- Closes the gap under the end of a low transport vehicle, so that no shoe gets beneath it.
- All heights are from the floor with the vehicle set down; it rises 16 mm to travel.
- It lies on a flat steel end plate, 1800 wide, whose lower edge is at 50. The end plate can be tapped.
- Scanner mounting plates, 180 wide, begin at 119 on the same face. They are turned by up to 1 degree each way to level the scanners, which brings a lower corner down to 117.5.
- The side skirts pass its two ends, with their inner faces 1800 apart.
- At the rear of the vehicle a scanner guard stands before each end of it, 7 off the end plate's face. The guards begin at a height of 78, and 612 to each side of the middle.
- A rubber apron and its clamping strip are to be screwed to its outside, at a height of 39.
- Worst load: a foot shoves its lower edge inward with 750 N over a width of 100.
- It comes off for service with hand tools. 20 a year.

The part is a straight band, 108 wide. Flat bar doesn't come in that width, so it is cut from 5 mm sheet of S235 and drilled.

- It stands from 8 to 116. The lower edge clears the floor when the vehicle lands and is 24 above it in travel. The top is 3 mm under the scanner plates while these stand level, and 1.5 mm under a plate turned by 1 degree. Flat bar of 110 would reach 118, and such a plate would run 0.5 mm into it.
- Below the end plate it hangs free for 42 mm. The shove gives 750 × 42 ÷ (100 × 5²/6) = 76 MPa. With 3 mm it would be 210, close to yield.
- It is 1799 long, which leaves half a millimetre at each side skirt.
- At the rear it has 2 mm of room behind the scanner guards, and can't be pulled straight off. It slides out endways there, once the side skirt at that end is off.
- Six Ø6.6 holes at 107 take M6 screws into the end plate, within reach from outside.
- Five M4 threads at 39, spaced 425, hold apron and strip. They are cut in the band itself, so no nuts are needed behind it.

CAD program (build123d, mm):

```python
"""End skirt."""

from build123d import *

WIDTH = 1800
SKIRT_T, SKIRT_LOW, SKIRT_TOP, SKIRT_SCREW_Z = 5, 8, 116, 107  # afloat the steel ends 24 over the floor, too low for a shoe; its top clears a scanner plate turned by 1 degree
STRIP_Z = 39
END_SKIRT_SCREWS, END_STRIP_SCREWS = (-810, -650, -235, 235, 650, 810), tuple(425 * k for k in range(-2, 3))
BUTT_GAP = 1
CLEAR = {3: 3.4, 4: 4.5, 5: 5.5, 6: 6.6, 8: 9, 10: 11, 12: 13.5}
NY = (0, -1, 0)
PZ = (0, 0, 1)
NZ = (0, 0, -1)
CUT, ON_BASE = Mode.SUBTRACT, (Align.CENTER, Align.CENTER, Align.MIN)


def facing(point, way, x_dir=None):
    """The place at a point whose z looks along way."""
    return Location(Plane(origin=point, x_dir=x_dir, z_dir=way))


def block(xs, ys, zs, mode=Mode.ADD):
    with Locations((sum(xs) / 2, sum(ys) / 2, sum(zs) / 2)):
        Box(abs(xs[1] - xs[0]), abs(ys[1] - ys[0]), abs(zs[1] - zs[0]), mode=mode)


def both(size):
    return (-size / 2, size / 2)


def bosses(d, length, points, way=PZ, mode=Mode.ADD):
    with Locations(*[facing(p, way) for p in points]):
        Cylinder(d / 2, length, align=ON_BASE, mode=mode)


def holes(d, depth, points, way=NZ):
    bosses(d, depth, points, way, CUT)


length = WIDTH - BUTT_GAP
screws = END_SKIRT_SCREWS
strip_screws = END_STRIP_SCREWS

with BuildPart() as band:
    block(both(length), (0, SKIRT_T), (SKIRT_LOW, SKIRT_TOP))
    holes(CLEAR[6], SKIRT_T, [(x, SKIRT_T, SKIRT_SCREW_Z) for x in screws], NY)
    holes(4, SKIRT_T, [(x, SKIRT_T, STRIP_Z) for x in strip_screws], NY)

result = band.part
```
